We need the bottom plate of a desktop pan-tilt camera. It stands on four push-in silicone feet (3 mm neck, 1.5 mm groove) and carries the electronics.

Measure from the pan axis, x to the rear. Four hexagon posts, 4.6 mm across flats, stand at x ±29, y ±24.5 and take M2.5 screws from below. They hold a computer 5 mm above your plate.

The product weighs 441 g, centred 2 mm ahead of the axis. A 0.2 kg payload can hang 66 mm from the axis in any direction, and the plate must not let it tip at rest. Stay inside a 120 mm square.

It must also go on a tripod (1/4-20, screw tip 4.5 mm above the tripod's face) and bolt to a servo disc with four M3 holes on a 14 mm circle. Leads get tied to its edges with 2.5 mm ties. Indoor use, 2,000 a year.

Tipping sets the outline. With feet at ±37.5 mm the payload hangs 29 mm outside them: 1.96 N x 28.7 mm = 0.056 N m. The product's own weight gives 4.3 N x 35.5 mm = 0.15 N m with the load in front, and less with it behind, so that case gets tested.

Only the feet and posts need the width, so they sit in four ears that reach out to 90.6 x 92 mm; the middle is 66 x 44. I laser-cut it from 1.5 mm 5052, which fits the feet's groove, then tumble it and anodise it black.

Three turns of 1/4-20 won't fit in 1.5 mm of sheet, so an 8.7 mm hole, 2 mm ahead of the axis, takes a low steel clinch nut, pressed in after anodising. The tripod screw's tip then stops 2 mm under the computer.

The servo-disc opening sits 12.8 mm behind the axis, clear of the nut. Eight T-slots open to the edge, so a tie slips in from the side.

The model, in CadQuery:

```python
"""Base plate."""

import cadquery as cq

SHEET = 1.5
M25_CLEAR = 2.7
POST_X, POST_Y = 29, 24.5  # Raspberry Pi hole pattern, 58 x 49
FOOT_XY, FOOT_HOLE = 37.5, 3
POSTS = [(i * POST_X, j * POST_Y) for i in (-1, 1) for j in (-1, 1)]
FEET = [(i * FOOT_XY, j * FOOT_XY) for i in (-1, 1) for j in (-1, 1)]
DISC_CIRCLE = 14
CLOVER_D, CLOVER_SLOT = 11, 3.2
BASE_QUARTER = [(33, 0, 0), (33, 15, 1), (41, 15, 2), (45.3, 19.5, 2), (45.3, 31, 1.5), (42.2, 33.5, 1), (42.2, 46, 2),
                (34, 46, 4), (26.5, 37, 4), (26.5, 22, 1.5), (0, 22, 0)]
SIDE_TIE_X, SIDE_TIE_Y, EAR_TIE_X, EAR_TIE_Y = 16.2, 18, 41, 25
TIE_SLOT, TIE_NECK = (6, 2.5), 2.4
MOUNT_X = 12.8  # an opening with the servo disc's hole pattern, for fixing the base to a stand
SPARE_HOLES, SPARE_D = [(-4.5, -15.5), (-4.5, 15.5)], 3.4
TRIPOD_AT = (-2, 0)
TRIPOD_HOLE = 8.7


def outline(corners):
    """A plate from corners given as x, y, radius."""
    body = cq.Workplane("XY").polyline([c[:2] for c in corners]).close().extrude(SHEET)
    for x, y, radius in corners:
        if radius:
            body = body.edges(cq.selectors.NearestToPointSelector((x, y, SHEET / 2))).fillet(radius)
    return body


def both_sides(half):
    """The corners of a half that starts and ends on the X axis, with their mirror image."""
    return half[1:-1] + [(x, -y, r) for x, y, r in half[-2:0:-1]]


def clover():
    """The opening over a servo disc: room for its centre screw, and a slot for each of its four screws."""
    opening = cq.Workplane("XY").circle(CLOVER_D / 2).extrude(SHEET)
    for angle in (45, 135):
        slot = cq.Workplane("XY").slot2D(DISC_CIRCLE + CLOVER_SLOT, CLOVER_SLOT, angle).extrude(SHEET)
        opening = opening.union(slot)
    return opening


def tie_slot():
    """A T-slot for a tie, with its neck towards +Y."""
    neck = cq.Workplane("XY").box(TIE_NECK, TIE_SLOT[0], SHEET, centered=(True, False, False))
    return cq.Workplane("XY").slot2D(*TIE_SLOT).extrude(SHEET).union(neck)


half = BASE_QUARTER[:-1] + [(-x, y, r) for x, y, r in BASE_QUARTER[-2::-1]]
plate = (
    outline(both_sides(half))
    .faces(">Z").workplane(origin=(0, 0, SHEET))
    .pushPoints(POSTS).hole(M25_CLEAR)
    .pushPoints(FEET).hole(FOOT_HOLE)
    .pushPoints(SPARE_HOLES).hole(SPARE_D)
    .pushPoints([TRIPOD_AT]).hole(TRIPOD_HOLE)
    .cut(clover().translate((MOUNT_X, 0, 0)))
)

for i in (-1, 1):  # T-slots for ties, in the sides and in the ears
    for j in (-1, 1):
        for x, y, angle in ((i * SIDE_TIE_X, j * SIDE_TIE_Y, 90 - 90 * j), (i * EAR_TIE_X, j * EAR_TIE_Y, -90 * i)):
            plate = plate.cut(tie_slot().rotate((0, 0, 0), (0, 0, 1), angle).translate((x, y, 0)))

result = plate
```
